- On a short circuit, a magnet yoke in each breaker pole pulls this part, which must knock the trip bar's paddle.
- Datum: centre of its pivot pin; x along the pin, y toward the yoke, z up.
- Pin: 2 mm across, 16 long, fixed in a yoke 13.2 wide.
- Yoke's pole faces: z 5 to 16, sloped to meet a face that rests at y -4.2 and has turned 5.5 degrees.
- Heater strip: flat face at y 2, 10 wide, reaching below the pin. It can serve as the rest stop.
- Return spring: 4 outside, wire 0.35, 6.2 long, 1.2 N, from the heater's face at z 9. It must not slip off.
- Paddle: face at y 0, lower end at z 22.5, 8 wide. It trips after 0.8 of push.
- A bimetal strip behind bends as far as y -6.
- Near 100 °C; 12,000 a year.

The part is a magnetic flap, a hinge, a stop and a striker, and one folded strip of 1.2 mm DC01 does all four. Low-carbon steel carries the flux well. At 12,000 a year it is blanked in a die, formed on a multi-slide and zinc plated.

The plate is 13.2 wide and spans z 5 to 17, so it covers both pole faces. Two ears stand 0.2 outside the yoke, with 2.1 holes for the pin. The tail folds forward to the heater's face at y 2 and so sets the open air gap without adjustment.

At the top, a tip 6 wide bends toward the paddle and stops 1.1 short of it at z 25. Turning 5.5 degrees moves it 25 x sin 5.5° = 2.4, so it pushes the paddle 1.3 where 0.8 is needed. A half-sheared peg, 3.1 across and 0.6 high, centres the spring.

CAD program (OpenSCAD, mm):

```openscad
// Armature. Its tip strikes the end of the trip bar's paddle; its tail rests on the heater, and sets the air gap.

$fn = 96;
eps = 0.01;

T_THIN = 1.2;
PIN_PLAY = 0.1;
HALF_SHEAR = 0.6;
HEATER_T = 2;
HEATER_Y = -37;
YOKE_HALF = 6.6;
ARMATURE_AT = [-41, 19];
ARMATURE_PIN = 2;
ARMATURE_BACK = -5.4;
ARMATURE_PLATE = [5, 17];
ARMATURE_TIP = [-1.1, 25];
ARMATURE_TAIL = -6;
ARMATURE_SPRING = [4, 0.35, 6.2];
ARMATURE_SPRING_Z = 28;

half = YOKE_HALF + 0.2 + T_THIN;
back = ARMATURE_BACK;
strip = 6;

// The diameter of a peg inside a coil.
function peg(spring) = spring[0] - 2 * spring[1] - 0.2;

function way(a, b) = (b - a) / norm(b - a);
function left(v) = [-v[1], v[0]];

// One face of a bent sheet, at a depth left of the path; r is the outer radius of its bends.
function sheet_face(path, r, depth) = let (n = len(path) - 1) [
    path[0] + left(way(path[0], path[1])) * depth,
    for (k = [1 : n - 1])
        let (
            a = way(path[k - 1], path[k]),
            b = way(path[k], path[k + 1]),
            centre = path[k] + (b - a) * r
        )
        for (s = [0 : 360 / $fn : 90])
            centre + (a * sin(s) - b * cos(s)) * (r - depth),
    path[n] + left(way(path[n - 1], path[n])) * depth
];

// The section of a sheet with square bends to the left; the metal lies left of the path.
module folded(path, t) {
    near = sheet_face(path, 2 * t, 0);
    far = sheet_face(path, 2 * t, t);
    polygon(concat(near, [for (k = [len(far) - 1 : -1 : 0]) far[k]]));
}

// Sketch in y and z; extrudes to both sides of x = 0.
module side(width) {
    rotate([90, 0, 90])
        linear_extrude(width, center = true)
            children();
}

// Sketch in x and z; extrudes from y toward +y.
module front(y, t) {
    translate([0, y, 0])
        rotate([90, 0, 0])
            translate([0, 0, -t])
                linear_extrude(t)
                    children();
}

// A rectangle centred on x = 0, with rounded corners.
module band(width, v0, v1, radius) {
    translate([0, (v0 + v1) / 2])
        offset(r = radius)
            square([width - 2 * radius, v1 - v0 - 2 * radius], center = true);
}

module stud() {
    translate([0, ARMATURE_SPRING_Z - ARMATURE_AT[1]])
        circle(d = peg(ARMATURE_SPRING));
}

module armature() {
    difference() {
        union() {
            linear_extrude(strip, center = true)
                folded([[-half, 3], [-half, back], [half, back], [half, 3]], T_THIN);
            side(strip)
                folded([
                    ARMATURE_TIP,
                    [back, ARMATURE_TIP[1]],
                    [back, ARMATURE_TAIL],
                    [HEATER_Y - HEATER_T - ARMATURE_AT[0], ARMATURE_TAIL]
                ], T_THIN);
            front(back, T_THIN)
                band(2 * YOKE_HALF, ARMATURE_PLATE[0], ARMATURE_PLATE[1], 0.6);
            // A stud pushed out of the face of an upright strip.
            front(back + T_THIN - eps, HALF_SHEAR + eps)
                stud();
        }
        side(2 * half + 2)
            circle(d = ARMATURE_PIN + PIN_PLAY);
        front(back - eps, HALF_SHEAR + eps)
            stud();
    }
}

armature();
```
